- **Job:** anchor a robot arm's foot through a thin deck, and carry its load into a trolley's frame.
- **Datum:** centre of the foot; x and y level.
- **Above:** a 2 mm deck, then the foot, 173 mm across. Four M8 x 30 bolts come down on a 144 mm circle at 45°, and reach 8.4 mm below the deck.
- **Location:** two 6 mm dowels at x = ±81 mm place the foot. They must stay put when the arm is lifted off.
- **Below:** the frame's pad, 12 mm under the deck, with four M10 clearance holes at x, y = ±82 mm. Its bolts come from beneath.
- **Load:** 250 N m of overturning in any direction, or of twist, when a joint's brake slips.
- **Surroundings:** damp greenhouse air.
- **Number:** 200 a year.

The foot's bolts need threads that a 2 mm deck can't give, so this is a tapped plate. It fills the 12 mm between pad and deck.

Mild steel S235 takes the M8 threads directly: 8.4 mm engaged is just over one diameter. Overturning about the foot's far edge is hardest along a diagonal, where one bolt stands farthest out: if it held alone, it would be pulled with 250 / 0.1585 = 1,580 N, which is little for M8. Zinc plating deals with the damp.

The outline is a 200 mm square with 20 mm corners, which leaves 17 mm from the M10 centres to the edge. A 100 mm hole in the middle, where no bolt sits, saves 0.7 kg. A laser cuts the outline and the middle hole. The ten small holes are narrower than the plate is thick, so they are drilled, which keeps them straight and in place: 6.8 mm for M8, 8.5 mm for M10 and 5.8 mm for the dowels. Then the eight threads are tapped. The dowel holes are reamed to 5.98 mm, so that they grip the dowels.

CAD program (CadQuery, mm):

```python
"""Backing plate. The nut plate of the foot bolts, under the deck"""

import cadquery as cq

DOWEL_GRIP = 0.02

FOOT_BOLT_M, FOOT_BOLT_COUNT, FOOT_BOLT_PCD, FOOT_BOLT_START = 8, 4, 144, 45  # a screw circle: thread, number, diameter, first angle
FOOT_DOWEL = 6
FOOT_DOWEL_X = 81
BACKING_W, BACKING_T, BACKING_HOLE, FRAME_M, FRAME_BOLTS = 200, 12, 100, 10, [(x * 82, y * 82) for x in (1, -1) for y in (1, -1)]

FOOT_DOWELS = [(FOOT_DOWEL_X, 0), (-FOOT_DOWEL_X, 0)]

result = (
    cq.Workplane("XY")
    .box(BACKING_W, BACKING_W, BACKING_T, centered=(True, True, False))
    .edges("|Z")
    .fillet(20)
    .faces(">Z")
    .workplane(origin=(0, 0, BACKING_T))
    .hole(BACKING_HOLE)
    .polarArray(FOOT_BOLT_PCD / 2, FOOT_BOLT_START, 360, FOOT_BOLT_COUNT)
    .hole(FOOT_BOLT_M)
    .pushPoints(FOOT_DOWELS)
    .hole(FOOT_DOWEL - DOWEL_GRIP)
    .pushPoints(FRAME_BOLTS)
    .hole(FRAME_M)  # tapped, for the trolley's frame
)
```
